This case is the swinging arm of a robotic vacuum's left drive wheel and holds motor and gears. Datum: wheel axle, on the case's inboard face; the wheel is inboard.

| Interface | Ahead, mm | Above, mm |
|---|---|---|
| Pivot pin, 5 mm, from inboard | 55 | −17 |
| Motor, 24.4 mm can, 30.8 long, inboard; 2 × M3 on 17 | 48.7 | 5 |
| First gear, 22.7 over tips, 2 mm pin | 35.9 | −0.7 |
| Second gear, 27.2 over tips, 2 mm pin | 20.3 | 5.5 |
| Spring hook, 12 outboard, 10 N rearward | 52 | 26.5 |

- Axle gear 34.5 mm over tips; axle bearing 16 × 5 mm, inboard.
- A cover closes the gears 14 mm outboard, on three 2.2 mm thread-forming screws: 46.5 mm ahead and 13.5 below; 36 ahead and 17.5 above; 21.5 behind, level with the axle.
- Tyre 66 mm across, from 1 mm inboard.
- After 27° of drop, press a switch lever 28 mm ahead, 14 mm above, 22 mm inboard.
- Stops: raised, the case meets a rib of the wheel's hood 20 mm above the axle, 3 to 5.4 mm outboard; after 27° of drop, the motor's sleeve lands on a rib of the chassis, 39.4 mm ahead of the raised axle and 14.4 mm below it, 2.5 to 11.5 mm inboard.
- Tyre loads: 15 N upward, 18 N drive. Hair and dust.
- 60,000 a year.

Four shaft centres must stay put while the wheel pushes on one end and the spring on the other, so one moulding holds them all. Glass-filled nylon, PA6-GF30, gives the stiffness; walls are 2 mm.

The outline passes the two largest gears with about 0.7 mm to spare and opens outboard. A 1 mm step round the rim takes the cover's lap against dust. Inboard, a sleeve 25.5 mm long shields the motor from hair. It leaves about 1.8 mm to the tyre, which limits its wall to 1.3 mm at the mouth.

The pivot's bore is 4.95 mm for the first 8 mm, for a press fit, and 5.3 mm beyond. The bearing's seat is 15.9 mm, with a shoulder behind it. The gear pins stand in blind seats, so grease can't leak past them. A horn has a 2.4 mm eye for the spring's hook, and a finger beside the motor reaches 25.5 mm inboard to the switch. All of it lies along the draw, so no slides are needed.

The model, in CadQuery:

```python
"""Left gear case. The origin lies on the inboard face, 33 below the wheel's axle; x points rearward, y up and z outboard."""

import math
import cadquery as cq

DRAFT = 0.6  # degrees, on faces along a pull, but for seats, plain holes and the rim's step
CLEAR = 3.2
SMALL_PILOT = 1.7
SMALL_BOSS = 5
WHEEL_R = 33
CASE_DEPTH = 14
CASE_WALL = 2
AXLE, PIVOT, MOTOR = (0, WHEEL_R), (-55, 16), (-48.7, 38)
STAGES, FIRST_WAY = [(0.5, 12, 44), (0.6, 12, 44), (0.7, 12, 48)], -24  # module, pinion and wheel: 53.8 to 1
GEAR_PIN, PIN_FIT, PIN_SUNK, FIRST_SEAT = 2, 0.02, 0.8, 4.1  # the gears' pins lie in blind seats of case and cover
THRUST_D = 4.6
CASE_BOSSES, HORN, FINGER, SLEEVE_R, SLEEVE_L = [(-46.5, 19.5), (-36, 50.5), (21.5, 33)], (-52, 59.5), (-44.4, 54.6), 14.2, 25.5
PIVOT_D = 5
HORN_EYE = 2.4
MOTOR_D = 24.4
MOTOR_SCREW = 8.5


def polar(centre, r, degrees):
    return centre[0] + r * math.cos(math.radians(degrees)), centre[1] + r * math.sin(math.radians(degrees))


def bearing_of(a, b):
    return math.degrees(math.atan2(b[1] - a[1], b[0] - a[0]))


def centres(stage):
    return stage[0] * (stage[1] + stage[2]) / 2


FIRST = polar(MOTOR, centres(STAGES[0]), FIRST_WAY)
SPAN = math.dist(FIRST, AXLE)
SECOND = polar(FIRST, centres(STAGES[1]), bearing_of(FIRST, AXLE) + math.degrees(math.acos((centres(STAGES[1]) ** 2 + SPAN ** 2 - centres(STAGES[2]) ** 2) / (2 * centres(STAGES[1]) * SPAN))))
MOTOR_SCREWS = [polar(MOTOR, MOTOR_SCREW, FIRST_WAY + way) for way in (90, -90)]


def narrowing(z0, z1, draft=DRAFT):
    return abs(z1 - z0) * math.tan(math.radians(draft))


def turned(profile, at=(0, 0)):
    """A profile of (r, z) points, revolved about the upright through at."""
    plane = cq.Plane(origin=(*at, 0), xDir=(0.6, 0.8, 0), normal=(0.8, -0.6, 0))
    return cq.Workplane(plane).polyline(profile).close().revolve(360, (0, 0, 0), (0, 1, 0))


def post(at, d, z0, z1, draft=DRAFT):
    """A boss or core pin from its root at z0 to its free end at z1, where it is d across."""
    return turned([(0, z0), (d / 2 + narrowing(z0, z1, draft), z0), (d / 2, z1), (0, z1)], at)


def hole(at, d, z0, z1):
    return post(at, d, z0, z1, 0)


def seat(at, d, mouth, floor, lead=0.3):
    """A bore with a lead-in chamfer at its mouth."""
    way = math.copysign(lead, floor - mouth)
    return turned([(0, mouth), (d / 2 + lead, mouth), (d / 2, mouth + way), (d / 2, floor), (0, floor)], at)


def pilot(at, d, mouth, floor):
    """The cored hole of a thread-forming screw: d at its chamfered mouth, and tapered."""
    way = math.copysign(0.3, floor - mouth)
    return turned([(0, mouth), (d / 2 + 0.3, mouth), (d / 2, mouth + way), (d / 2 - narrowing(mouth, floor), floor), (0, floor)], at)


def band_round(circles, z, inset=0):
    """The outline at z of a band drawn round circles (centre, radius), taken anticlockwise."""
    rounds = [(centre, r - inset) for centre, r in circles]
    ways = [bearing_of(a, b) - math.degrees(math.acos((ra - rb) / math.dist(a, b))) for (a, ra), (b, rb) in zip(rounds, rounds[1:] + rounds[:1])]
    band = cq.Workplane("XY", origin=(0, 0, z)).moveTo(*polar(*rounds[0], ways[-1]))
    for k, (centre, r) in enumerate(rounds):
        onward, sweep = rounds[(k + 1) % len(rounds)], (ways[k] - ways[k - 1]) % 360
        band = band.threePointArc(polar(centre, r, ways[k - 1] + sweep / 2), polar(centre, r, ways[k]))
        band = band.lineTo(*polar(*onward, ways[k]))
    return band.close()


def drafted(circles, z0, z1, inset=0):
    """The band round circles at z0, narrowing toward z1."""
    ends = [band_round(circles, z0, inset).val(), band_round(circles, z1, inset + narrowing(z0, z1)).val()]
    return cq.Workplane(obj=cq.Solid.makeLoft(ends, True))


CASE_ROUNDS = [(PIVOT, 5.3), (AXLE, 20), (SECOND, 16.3), (MOTOR, SLEEVE_R + 0.4)]


def make_left_gear_case():
    rim = CASE_DEPTH

    # sleeves of motor and axle, coved round their roots and trimmed to the case's outline
    sleeves = (
        cq.Workplane("XY", origin=(-20, WHEEL_R, 0))
        .box(120, 90, rim + 1, centered=(True, True, False))
        .union(post(MOTOR, 2 * SLEEVE_R - 0.54, 0, -SLEEVE_L))
        .union(post(AXLE, 20, 0, -5))
        .edges("%CIRCLE").edges(">Z")
        .fillet(CASE_WALL / 2)
    )
    case = drafted(CASE_ROUNDS, rim, -SLEEVE_L - 1).intersect(sleeves)

    boss = CASE_BOSSES[2]
    rib_end = AXLE[0] + 17
    case = case.union(post(boss, SMALL_BOSS, rim, 0))
    case = case.union(
        cq.Workplane("XY", origin=((boss[0] + rib_end) / 2, boss[1], rim))
        .rect(boss[0] - rib_end, SMALL_BOSS - 0.4)
        .extrude(-rim, taper=DRAFT)
    )
    case = case.union(drafted([(HORN, 2.6), ((HORN[0] + 2, HORN[1] - 12), 5.5)], rim, rim - 3.6))  # horn for the spring
    case = case.union(drafted([(FINGER, 2), (polar(MOTOR, SLEEVE_R - 2, bearing_of(MOTOR, FINGER)), 2.2)], rim, -SLEEVE_L))  # finger for the drop switch

    # the room inside, and the rim's step
    case = case.cut(drafted(CASE_ROUNDS, rim, CASE_WALL, CASE_WALL).faces("<Z").edges().fillet(CASE_WALL / 2))
    case = case.cut(band_round(CASE_ROUNDS, rim, 1).extrude(-1))

    bosses = [
        post(PIVOT, 9.4, 1, rim),
        post(FIRST, THRUST_D, 1, FIRST_SEAT),
        *(post(at, SMALL_BOSS, 1, rim) for at in CASE_BOSSES[:2]),
        *(post(at, 4.4, 0, -2) for at in (FIRST, SECOND)),
    ]
    for body in bosses:
        case = case.union(body)

    bores = [
        post(MOTOR, MOTOR_D + 0.3, -SLEEVE_L, 0).faces(">Z").edges().fillet(0.9),
        seat(AXLE, 15.9, -5, 0),
        hole(AXLE, 13.5, 0, CASE_WALL),
        hole(MOTOR, 6.5, 0, CASE_WALL),
        seat(PIVOT, PIVOT_D - 0.05, 0, 8),
        post(PIVOT, PIVOT_D + 0.3, rim, 8),
        hole(HORN, HORN_EYE, 0, rim),
        *(hole(at, CLEAR, 0, CASE_WALL) for at in MOTOR_SCREWS),
        *(seat(at, GEAR_PIN - PIN_FIT, z, -PIN_SUNK, 0.2) for at, z in ((FIRST, FIRST_SEAT), (SECOND, CASE_WALL))),
        *(pilot(at, SMALL_PILOT, rim, rim - 6.5) for at in CASE_BOSSES),
        *(post(at, 2, 0, rim - 8) for at in CASE_BOSSES),
    ]
    for bore in bores:
        case = case.cut(bore)
    return case


result = make_left_gear_case()
```
